The neck carries the fingerboard and all the tuning pegs of a viola-like instrument with seven playing strings (55 N each) and seven thin wires below them (30 N each). From the neck joint, at the level of the flat part of the back's outside, the fingerboard's seat begins at the nut, 145 mm ahead and 50.3 mm up, 39 mm wide, and rises 4 degrees toward the body, widening 0.07 mm per mm; the body offers a mortise 12 mm deep and 30 mm wide with 5 mm corners. The nut takes another 6.5 mm of the seat's plane, toward the head. Heel and tenon stand on the back's inside, which is 13.2 mm up at the joint and rises 9.5 degrees toward the head. Playing strings pass up to 13 mm above the seat at the nut and climb up to 3.5 degrees from it; the wires run about 2 mm above it and need their own way to their pegs. Seven pegs are 6 mm across and seven 4.8 mm where they cross the centre line, all tapering 1:30. The head may reach 210 mm past the nut, and we make 12 a year.

Maple, routed from four sides in one piece, avoids a joint between neck and head. The shaft is a half ellipse, 11 mm deep at its thinnest. The strings bend it there with at most 385 x 19.5 + 210 x 7 = 9,000 Nmm, or about 18 MPa.

Wires led through the strings' pegbox would tangle with the windings. A ramp takes them under the nut and out through a slot in that box's floor. They run along the back of the head into a second box, open to the back. Half-round seats hold three small grooved nuts at the turns.

The walls are 4.2 mm thick, and each peg bears in both. Each pair of holes is cut in line to 1:30. The boxes' corners are rounded for the cutter.

The model, in FreeCAD:

```python
"""Neck."""

import math
import FreeCAD as App
import Part
from FreeCAD import Vector

BODY_H = 56
BACK_T = 2.5
FOLD_X, FOLD_ANGLE = 64, 9.5
MORTISE_L, MORTISE_W, MORTISE_R = 12, 30, 5
NUT_X, NUT_Z, NECK_ANGLE = -145, 50.3, 4
NECK_HALF, NECK_FLARE = 19.5, 0.035
HEAD_HALF, HEAD_TAPER, HEAD_WALL, HEAD_EDGE, CHIN_Z = 20, 3.3, 4.2, 1.2, 21.3
HEAD_FRONT = [(-171, 49.5), (-187.5, 48.5), (-204, 45), (-221, 39), (-238, 32), (-247, 29), (-253.5, 29.5)]
HEAD_THROAT = [(-255, 24.5), (-259, 20), (-267, 14.5), (-280, 8.5), (-297, 4), (-312, 2), (-326, 2.3), (-336.3, 6.5), (-341.3, 14),
               (-342.3, 21.5), (-339.8, 27), (-334.5, 29.3), (-329, 27.5), (-326, 22), (-327, 16), (-329.5, 13.7), (-332, 13.7)]
HEAD_BACK = [(-331.3, 10.5), (-327.5, 9.8), (-322, 12.5), (-318.3, 19), (-318.5, 27), (-323, 34), (-330, 37.7), (-336.5, 38.2),
             (-344.5, 35.5), (-351.5, 29), (-355, 19.5), (-354, 8), (-349, -2.5), (-339, -11), (-326.5, -16.3), (-310, -18.5),
             (-293, -17), (-276.5, -13), (-255.5, -5.5), (-237, 3), (-227.5, 6), (-217.5, 6)]
HEAD_NAPE = [(-216.5, 10.5), (-214, 14.5), (-208, 18.5), (-192, 22.3), (-175.5, 23.5), (-159, 22.8)]
FLUTE_R, FLUTE_Y, FLUTE_DEPTH, FLUTE_RUN = 6, 3.8, 1, (0.07, 0.5)
THROAT = [(-135.5, 18), (-133.7, 27), (-131.5, 34), (-127, 39), (-118, 41), (-80, 43.3), (-48, 45), (-34, 44), (-25.5, 38.5),
          (-22, 30), (-21, 20), (-20.5, 8)]  # under chin, neck and heel
SPINE_OUT = 2.5  # the neck's sections are widest so far outside its flat faces
FRONT_BOX = [(-151.5, 31), (-185, 31), (-213, 24), (-239, 14.5), (-260.5, 45)]  # floor of the first pegbox
REAR_BOX = [(-223, -10), (-223, 8), (-240.5, 10.5), (-247.5, 20.5), (-258.5, 12), (-279, 3.5), (-300, -1), (-314, -3.3), (-317, -30)]  # roof of the second
BOX_R = 3.2
SLOT_X, SLOT_L, SLOT_W, RAMP_ANGLE = -159.5, 7, 20, 58  # the wires' way down under the nut and out to the back
ROD_D, ROD_L, RODS = 5, 15, [(SLOT_X - SLOT_L / 2, 22.6), (-219, 6)]  # wire nuts on the back of the head
ROD_FROM_NUT = 5
PEG_TAPER = 1 / 30
LARGE_PEGS = [(-163.5, 38, -1, 10), (-175.5, 38, 1, 5), (-188.5, 37, -1, 0), (-201, 34.5, 1, 15), (-213.5, 31, -1, -40),
              (-225, 26.5, 1, 20), (-237.5, 21.5, -1, -15)]
SMALL_PEGS = [(-248, 14, 1, 20), (-258.5, 6.5, -1, 0), (-268, 2, 1, 25), (-278, -1.5, -1, 75), (-288.5, -4, 1, 10),
              (-299.5, -6.5, -1, -65), (-308.5, -9, 1, 10)]
LARGE_D, SMALL_D = 6, 4.8
TUNNEL_W = 19
NUT_T = 6.5


def sin(angle): return math.sin(math.radians(angle))


def tan(angle): return math.tan(math.radians(angle))


NECK = App.Placement(Vector(NUT_X, 0, NUT_Z), App.Rotation(Vector(0, 1, 0), -NECK_ANGLE))  # on the neck's face, at the nut
NECK_L = -NUT_X / sin(90 - NECK_ANGLE)
SHOULDER = (NUT_X + (NUT_Z - CHIN_Z) * tan(NECK_ANGLE), CHIN_Z)


def at(place, *point):
    return place.multVec(Vector(*point))


def side_view(points, y=0):
    return [Vector(x, y, z) for x, z in points]


def spline(points):
    curve = Part.BSplineCurve()
    curve.interpolate(points)
    return curve.toShape()


def slab(points, half):
    """A side view, made solid so far to both sides of the middle."""
    outline = Part.makePolygon(side_view([*points, points[0]], half))
    return Part.Face(outline).extrude(Vector(0, -2 * half, 0))


def under_back(lift):
    """All that lies under a face so far above the outside of the back."""
    fold = FOLD_X + lift * tan(FOLD_ANGLE / 2)
    return slab([(-40, -5), (fold, -5), (fold, lift), (-40, lift + (fold + 40) * tan(FOLD_ANGLE))], 2 * HEAD_HALF)


def neck_half(u):
    return NECK_HALF + NECK_FLARE * u


def head_half(x):
    return HEAD_HALF + (x - NUT_X) * tan(HEAD_TAPER)


def head_plan(inset=0):
    points = [Vector(x, side * (head_half(x) - inset), -2 * BODY_H)
              for x, side in ((-370, -1), (-130, -1), (-130, 1), (-370, 1))]
    return Part.Face(Part.makePolygon([*points, points[0]])).extrude(Vector(0, 0, 4 * BODY_H))


def flute_path(radius, y):
    """Where the middle of a round of that radius runs, to hollow the scroll; it lifts off at both ends."""
    back, points = spline(side_view(HEAD_BACK, y)), []
    for k in range(25):
        t = FLUTE_RUN[0] + (FLUTE_RUN[1] - FLUTE_RUN[0]) * k / 24
        depth = min(FLUTE_DEPTH, min(k, 24 - k) / 3 - 0.3)
        u = back.getParameterByLength(t * back.Length)
        along = back.tangentAt(u)
        points.append(back.valueAt(u) + Vector(along.z, 0, -along.x) * (radius - depth))
    return spline(points)


def flute(radius, y):
    path = flute_path(radius, y)
    across, along = Vector(0, 1, 0), path.tangentAt(path.FirstParameter)
    profile = Part.makeCircle(radius)
    profile.Placement = App.Placement(
        path.valueAt(path.FirstParameter), App.Rotation(across, along.cross(across), along, "ZXY"))
    return Part.Wire([path]).makePipeShell([Part.Wire([profile])], True, False)


def pegbox(corners, closing=()):
    """The room in a pegbox; its open side, level with the first corner, lies outside the head and stays sharp."""
    points = side_view([*corners, *closing], HEAD_HALF)
    radius = BOX_R + 0.8
    edges, last = [], points[0]
    for k in range(1, len(corners) - 1):
        corner = points[k]
        before = (points[k - 1] - corner).normalize()
        after = (points[k + 1] - corner).normalize()
        half = before.getAngle(after) / 2
        reach = radius / math.tan(half)
        start, end = corner + before * reach, corner + after * reach
        middle = corner + (before + after).normalize() * (radius / math.sin(half) - radius)
        edges += [Part.makeLine(last, start), Part.Arc(start, middle, end).toShape()]
        last = end
    edges += Part.makePolygon([last, *points[len(corners) - 1:], points[0]]).Edges
    room = Part.Face(Part.Wire(edges)).extrude(Vector(0, -2 * HEAD_HALF, 0)).common(head_plan(HEAD_WALL))
    rims = [e for e in room.Edges
            if abs(e.CenterOfMass.y) > 1 and abs(e.CenterOfMass.z - corners[0][1]) > 1]
    return room.makeFillet(BOX_R, rims)


def neck_shaft():
    """Chin, neck and heel: half ellipses that fan round both corners."""
    throat = spline(side_view(THROAT))
    spine = Part.makePolygon([
        Vector(NUT_X - 3 * SPINE_OUT, 0, THROAT[0][1]),
        at(NECK, -SPINE_OUT, 0, SPINE_OUT),
        at(NECK, NECK_L + SPINE_OUT, 0, SPINE_OUT),
        Vector(SPINE_OUT, 0, THROAT[-1][1]),
    ])
    sections = []
    for middle, low in zip(spine.discretize(25), throat.discretize(25)):
        half, down = Vector(0, neck_half(middle.x - NUT_X) + 0.2, 0), (low - middle) * (4 / 3)
        arc = Part.BezierCurve()
        arc.setPoles([middle + half, middle + half + down, middle - half + down, middle - half])
        sections.append(Part.Wire([arc.toShape(), Part.makeLine(middle - half, middle + half)]))
    side = [(NUT_X, NUT_Z), SHOULDER, (-80, CHIN_Z), (-80, 0), (0, 0), (0, at(NECK, NECK_L, 0, 0).z)]
    return Part.makeLoft(sections, True, False, False, 8).common(slab(side, 2 * HEAD_HALF))


def peg_place(x, z, side, turn):
    """A peg's z runs from the middle of the pegbox toward its head."""
    return (App.Placement(Vector(x, 0, z), App.Rotation(Vector(0, 1, 0), -turn))
            * App.Placement(Vector(0, 0, 0), App.Rotation(Vector(1, 0, 0), -90 * side)))


def peg_d(d, z):
    return d + z * PEG_TAPER


ROD_PLACES = [at(NECK, ROD_FROM_NUT, 0, 0), *side_view(RODS)]


def head_blank():
    nut = at(NECK, -NUT_T, 0, 0)
    y = 2 * HEAD_HALF
    outline = Part.Wire([
        *Part.makePolygon(side_view([SHOULDER, (NUT_X, NUT_Z), (nut.x, nut.z)], y)).Edges,
        spline(side_view([(nut.x, nut.z), *HEAD_FRONT], y)),
        spline(side_view([HEAD_FRONT[-1], *HEAD_THROAT], y)),
        Part.makeLine(*side_view([HEAD_THROAT[-1], HEAD_BACK[0]], y)),
        spline(side_view(HEAD_BACK, y)),
        spline(side_view([HEAD_BACK[-1], *HEAD_NAPE, SHOULDER], y)),
    ])
    blank = Part.Face(outline).extrude(Vector(0, -4 * HEAD_HALF, 0)).common(head_plan())
    rims = [e for e in blank.Edges
            if abs(e.CenterOfMass.y) > 1 and e.Length > 20 and e.CenterOfMass.x < NUT_X - NUT_T]
    return blank.makeFillet(HEAD_EDGE, rims)


def front_box():
    return pegbox([(FRONT_BOX[0][0], 70), *FRONT_BOX], [(FRONT_BOX[-1][0], 70)])


def rear_box():
    return pegbox([(REAR_BOX[0][0], REAR_BOX[-1][1]), *REAR_BOX[1:]])


def wire_way():
    """A ramp from the first wire nut down under the nut, and a slot through the pegbox's floor."""
    top = ROD_PLACES[0]
    ends = [(x, top.z + (x - top.x) * tan(RAMP_ANGLE)) for x in (top.x + 5, SLOT_X)]
    ramp = slab([*ends, (SLOT_X, ends[0][1])], TUNNEL_W / 2)
    sloping = [e for e in ramp.Edges if e.BoundBox.XLength > 1 and e.BoundBox.ZLength > 1]
    ramp = ramp.makeFillet(BOX_R, sloping)

    r, end, z = SLOT_L / 2, (SLOT_W - SLOT_L) / 2, FRONT_BOX[0][1] + BOX_R
    a, b = Vector(SLOT_X + r, -end, z), Vector(SLOT_X + r, end, z)
    c, d = Vector(SLOT_X - r, end, z), Vector(SLOT_X - r, -end, z)
    outline = Part.Wire([
        Part.makeLine(a, b),
        Part.Arc(b, Vector(SLOT_X, end + r, z), c).toShape(),
        Part.makeLine(c, d),
        Part.Arc(d, Vector(SLOT_X, -end - r, z), a).toShape(),
    ])
    slot = Part.Face(outline).extrude(Vector(0, 0, -20))
    return ramp.fuse(slot)


def neck_root():
    top = [(x, NUT_Z + (x - NUT_X) * tan(NECK_ANGLE)) for x in (MORTISE_L, 0)]
    tenon = slab([(0, 0), (MORTISE_L, 0), *top], MORTISE_W / 2)
    corners = [e for e in tenon.Edges if e.CenterOfMass.x > MORTISE_L - 1 and abs(e.CenterOfMass.y) > 1]
    tenon = tenon.makeFillet(MORTISE_R, corners)
    return tenon.fuse(neck_shaft()).cut(under_back(BACK_T))


def rod(place):
    """The seat cut for a wire nut of length ROD_L, lying across the neck; the cutter leaves a round beyond each end."""
    r, end = ROD_D / 2, ROD_L / 2
    a, b = place + Vector(0, -end - r, 0), place + Vector(-r, -end, 0)
    c, d = place + Vector(-r, end, 0), place + Vector(0, end + r, 0)
    outline = Part.Wire([
        Part.Arc(a, place + Vector(-r * sin(45), -end - r * sin(45), 0), b).toShape(),
        Part.makeLine(b, c),
        Part.Arc(c, place + Vector(-r * sin(45), end + r * sin(45), 0), d).toShape(),
        Part.makeLine(d, a),
    ])
    return Part.Face(outline).revolve(place, Vector(0, 1, 0), 360)


neck = head_blank()
for y in (-FLUTE_Y, FLUTE_Y):
    neck = neck.cut(flute(FLUTE_R, y))
neck = neck.cut(front_box()).cut(rear_box())
for size, pegs in ((LARGE_D, LARGE_PEGS), (SMALL_D, SMALL_PEGS)):
    hole = Part.makeCone(peg_d(size, -HEAD_HALF) / 2, peg_d(size, HEAD_HALF) / 2, 2 * HEAD_HALF, Vector(0, 0, -HEAD_HALF))
    for peg in pegs:
        neck = neck.cut(hole.transformed(peg_place(*peg).toMatrix()))
neck = neck.fuse(neck_root()).removeSplitter().cut(wire_way())
for place in ROD_PLACES:
    neck = neck.cut(rod(place))

result = neck
Part.show(result)
```
